Please design a one-wide, four-stud plate for a toy quadcopter built from bricks. One kit takes ten, so we need 500,000 a year.

Eight of them splice the arms. There the plate bridges two parts that meet end to end under or over its middle, with two stud places on each side. A motor lifts the outer part with 0.36 N, 21.6 mm from the joint. The other two stand beside the battery and carry the roof on their studs.

Datum: the plate's middle, underside at z = 0. Studs enter from below at x = ±4 and ±12; they are 4.85 mm across and 3 mm high. The next layer starts at z = 4 and has 4.8 mm wide seats at the same places. Neighbours on the 8 mm grid must fit alongside. Children will press it on and pull it off many times.

With half a million a year and a fit of a few hundredths, this is an injection moulding in ABS.

The plate measures 31.8 x 7.8 x 4 mm, 0.2 mm under the grid so that neighbours don't jam. Its studs are 4.85 mm across for the lowest 1.4 mm and taper to 4.70 mm at the tip. The tip finds the seat, and only the foot grips, near the seat's mouth, where the 1.5 mm side walls can spring.

Three pins of 3.13 mm stand between the seats. They clear the studs by 0.01 mm, so they guide without adding to the grip.

The motor's lift puts 0.36 × 21.6 = 7.8 N·mm on the joint. Over one 8 mm pitch that is about 1 N on a stud.

Pins and studs are cored, and the deck is 0.95 mm, so that no thick spot sinks. The gate lies in a 0.1 mm dimple on one stud.

The part in OpenSCAD (millimetres):

```openscad
// Arm plate.

$fn = 96;

PITCH = 8;
BRICK_PLAY = 0.2;
BRICK_W = PITCH - BRICK_PLAY;
PLATE_H = 4;
SEAT = 4.8;
STUD_D = SEAT + 0.05;  // studs and seats are held to 0.02, as on all such bricks
STUD_H = 3;
// only the stud's foot grips, near the mouth of the seat, where the side walls spring
STUD_GRIP_H = 1.4;
STUD_TIP_D = SEAT - 0.1;
STUD_PLAY = 0.02;  // pins and end walls guide the stud and don't grip it
STUD_CORE_D = 2.6;
DECK = 0.95;  // the wall under the studs
PIN_D = PITCH - STUD_D - STUD_PLAY;  // pins between the seats
PIN_CORE_D = 1.2;
// the gate lies in a dimple on one stud
DIMPLE_D = 1.8;
DIMPLE_H = 0.1;
LEAD_IN = 0.3;
ROOT_R = 0.3;
// on flat and on round walls
DRAFT = 0.6;
ROUND_DRAFT = 1;
LEAN = tan(DRAFT);
ROUND_LEAN = tan(ROUND_DRAFT);
ARM_STUDS = 4;
BOX_WALL = 1;

ROOM_H = PLATE_H - DECK;
ARC_STEPS = 12;
EPS = 0.01;

// The places of a centred row of studs.
function row(count) = [for (k = [0 : count - 1]) (k - (count - 1) / 2) * PITCH];

// Points on an arc, both ends included.
function arc(centre, r, from, to) =
    [for (i = [0 : ARC_STEPS])
        let (a = from + (to - from) * i / ARC_STEPS)
        centre + r * [cos(a), sin(a)]];

// A drafted round post or core pin, with the given diameter at its tip.
module post(diameter, foot, tip) {
    translate([0, 0, foot])
        cylinder(h = tip - foot, r1 = diameter / 2 + (tip - foot) * ROUND_LEAN, r2 = diameter / 2);
}

module stud() {
    lean = atan((STUD_D - STUD_TIP_D) / 2 / (STUD_H - STUD_GRIP_H));
    round_x = STUD_TIP_D / 2 - LEAD_IN * (1 - sin(lean)) / cos(lean);
    rotate_extrude()
        polygon(concat(
            [[0, -EPS], [STUD_D / 2, -EPS], [STUD_D / 2, STUD_GRIP_H]],
            arc([round_x, STUD_H - LEAD_IN], LEAD_IN, lean, 90),
            [[0, STUD_H]]
        ));
}

// Section of the channel, with a lead-in at the mouth and rounded roots.
module channel_section(width) {
    half = concat(
        [[width / 2 + LEAD_IN + EPS, -EPS], [width / 2, LEAD_IN]],
        arc([width / 2 - ROOT_R, ROOM_H - ROOT_R], ROOT_R, 0, 90)
    );
    last = len(half) - 1;
    polygon(concat(half, [for (i = [last : -1 : 0]) [-half[i][0], half[i][1]]]));
}

module straight_channel(count) {
    length = (count - 1) * PITCH + STUD_D + STUD_PLAY;
    intersection() {
        rotate([90, 0, 0])
            linear_extrude(height = SEAT + 2, center = true)
                channel_section(length);
        rotate([90, 0, 90])
            linear_extrude(height = length + 2, center = true)
                channel_section(SEAT);
    }
}

// A pin between the seats, chamfered at its end and rounded into the deck.
module pin() {
    r = PIN_D / 2;
    rotate_extrude()
        polygon(concat(
            [[0, -2 * EPS], [r - LEAD_IN - 2 * EPS, -2 * EPS], [r, LEAD_IN]],
            arc([r + ROOT_R, ROOM_H - ROOT_R], ROOT_R, 180, 90),
            [[r + ROOT_R, ROOM_H + EPS], [0, ROOM_H + EPS]]
        ));
}

// The room under a plate: a channel as wide as the seat, with pins between the studs.
module seat_room(count) {
    difference() {
        straight_channel(count);
        for (x = row(count - 1))
            translate([x, 0, 0]) pin();
    }
}

module plate(length, width) {
    inset = 2 * PLATE_H * LEAN;
    linear_extrude(height = PLATE_H, scale = [(length - inset) / length, (width - inset) / width])
        square([length, width], center = true);
}

studs = row(ARM_STUDS);

difference() {
    union() {
        plate(ARM_STUDS * PITCH - BRICK_PLAY, BRICK_W);
        for (x = studs)
            translate([x, 0, PLATE_H]) stud();
    }

    // Hollows the plate from below, with a core in each pin.
    seat_room(ARM_STUDS);
    for (x = row(ARM_STUDS - 1))
        translate([x, 0, 0]) post(PIN_CORE_D, -EPS, ROOM_H);

    // Each stud is cored from below; one carries a dimple for the gate.
    for (x = studs)
        translate([x, 0, PLATE_H]) post(STUD_CORE_D, -BOX_WALL, STUD_H - 1.1);
    translate([studs[1], 0, PLATE_H + STUD_H - DIMPLE_H])
        cylinder(h = DIMPLE_H + EPS, d = DIMPLE_D);
}
```
